A plastic slider is pulled along its rods by an open toothed belt, whose two ends meet on top of it. They must be held there, and the slider must also report its home position. Positions are (across, along) from the arm's centre and the slider's rear end.

- Belt: 6 mm wide, 2 mm pitch, centred at 1 across, in a groove, teeth upward. Peak pull 23 N.
- Pad: from −11 to 11.5 across and 0 to 14 along, with pilot holes for 2.9 mm tapping screws at (−6, 7) and (8, 7).
- Optical switch: slot 5 mm high and 8 mm deep, at −8.3 across. At home its open end is 3 mm behind the slider, and the belt's top lies within the slot's height.
- 400 a year.

Both jobs lie in one plane, so one flat piece does them. It is stainless sheet, 0.8 mm thick: thin enough for the switch's slot, and stiff enough to press the belt down between two screws.

Friction alone would let a toothed belt creep, so the plate has six cross slots at the belt's 2 mm pitch, three for each end. The teeth stand in them, and at 23 N each tooth carries about 8 N. The slots are 1.1 mm wide and 7.1 mm long, a little more than the belt's width.

At the rear a tail 4 mm wide and 9 mm long runs back in line with the switch. At home it reaches 6 mm into the slot and stops 2 mm short of its end. 

The laser cuts everything at once; tumbling rounds the edges.

CAD program (build123d, mm):

```python
"""Belt clamp. Its slots take three teeth of each belt end; its tail is the Y home flag."""

from build123d import *

BELT_W = 6
Y_BELT_X = 1
SLIDER_X = (-11, 11.5)
PAD_L = 14
CLAMP_T = 0.8
CLAMP_SCREWS = [(Y_BELT_X + s * 7, PAD_L / 2) for s in (-1, 1)]
Y_SENSOR_AT = (-8.3, 16)
CUT = Mode.SUBTRACT

x = Y_SENSOR_AT[0]
with BuildPart() as clamp:
    with BuildSketch() as plan:
        Polygon((x - 2, -9), (x + 2, -9), (x + 2, 0), (SLIDER_X[1], 0), (SLIDER_X[1], PAD_L), (x - 2, PAD_L), align=None)
        fillet(plan.vertices(), 1)
        with Locations((Y_BELT_X, PAD_L / 2)), GridLocations(0, 2, 1, 6):
            SlotOverall(BELT_W + 1.1, 1.1, mode=CUT)
        with Locations(*CLAMP_SCREWS):
            Circle(1.6, mode=CUT)
    extrude(amount=CLAMP_T)

result = clamp.part
```
